- Closes two rooms at once: an electronics pocket below, and a greased worm gear above.
- Datum: the gear's axis on the top face of the electronics body.
- Body: 80 wide, y from -72 to 135. Its pocket is 56 wide, y from -52 to 125, open at the top.
- Gear housing: its flat underside lies 6 above the datum, round, 150 across, with a 126 mm bore that must sit true to the axis. Four M5 screws at (±35, ±59) run through it into the body.
- A turning tube, 28 mm across, comes down the axis to 0.5 above the datum and carries cables. A standard 28 x 40 x 7 shaft seal fits it.
- Screw heads on the gear turn 13 above the datum.
- Leads of 4 and 3 mm leave the pocket at y = 110.
- No grease may reach the electronics.
- 60 a year.

Grease, centring and closing all depend on one axis, so one milled part does all three. It is 6061, 6 mm thick, anodised black.

- The outline is a disc of 146 mm under the gear housing, plus a tongue 80 mm wide that covers the rest of the pocket to y = 135.
- A spigot of 125.9 mm, 3 high, centres the lid and its seal in the housing with 0.1 mm of play. On the body only the screws place the two, to within 0.25 mm; the gear and its axis go with the housing. The spigot's top is 9 above the datum, 4 mm clear of the turning screw heads.
- Those 9 mm also give the seal its depth. The seat is 40 mm wide and 7.3 deep, and leaves a floor of 1.7 mm with a 32 mm hole for the tube.
- The housing's screws pass through four 5.5 mm holes and clamp the lid, so it needs none of its own.
- A 14 mm hole at y = 110 lets both leads out, beside the gear room.

Spigot, seal seat and outline are cut in one set-up, so the seal runs true to the housing.

The part in CadQuery (millimetres):

```python
"""Gear lid. Closes the body and, with its shaft seal, the worm gear's room; its spigot centres it in the gear housing. Origin on the gear's axis, 48 below the brief's datum: the body's top face is at z = 48."""

import cadquery as cq

SIDES = (1, -1)
CLEAR = {3: 3.4, 4: 4.5, 5: 5.5, 6: 6.6, 8: 9.0}
LEAD_IN = 0.5
BODY_X, BODY_Y, BODY_Z = 40, (-72, 135), 48
HOUSING_Z = (54, 105)
HOUSING_SCREWS = [(a * 35, b * 59) for a in SIDES for b in SIDES]
WHEEL_ROOM = 126
WHEEL_SEAL = (40, 7)
SEAL_SEAT = 7.3
LID_R = 73


def level(z):
    return cq.Workplane("XY", origin=(0, 0, z))


LID_BORE, LID_WAY_Y, LID_TOP = 32, 110, HOUSING_Z[0] + 3

panel = (
    level(BODY_Z)
    .center(0, BODY_Y[1] / 2)
    .rect(2 * BODY_X, BODY_Y[1])
    .extrude(HOUSING_Z[0] - BODY_Z)
    .edges("|Z and >Y")
    .fillet(3)
)

lid = (
    level(BODY_Z)
    .circle(LID_R)
    .extrude(HOUSING_Z[0] - BODY_Z)
    .union(panel)
    .edges("|Z")
    .filter(lambda e: abs(abs(e.Center().x) - BODY_X) < 0.01 and 0 < e.Center().y < LID_R)
    .fillet(8)
)

spigot = level(HOUSING_Z[0]).circle((WHEEL_ROOM - 0.1) / 2).extrude(LID_TOP - HOUSING_Z[0])

lid = (
    lid.union(spigot)
    .copyWorkplane(level(LID_TOP))
    .pushPoints([(0, 0)])
    .cboreHole(LID_BORE, WHEEL_SEAL[0], SEAL_SEAT)
    .faces(">Z")
    .edges(cq.selectors.RadiusNthSelector(0))
    .chamfer(LEAD_IN)
    .copyWorkplane(level(LID_TOP))
    .pushPoints(HOUSING_SCREWS)
    .hole(CLEAR[5])
    .copyWorkplane(level(LID_TOP))
    .pushPoints([(0, LID_WAY_Y)])
    .hole(14)  # the leads of the turn motor and the home switch
)

result = lid
```
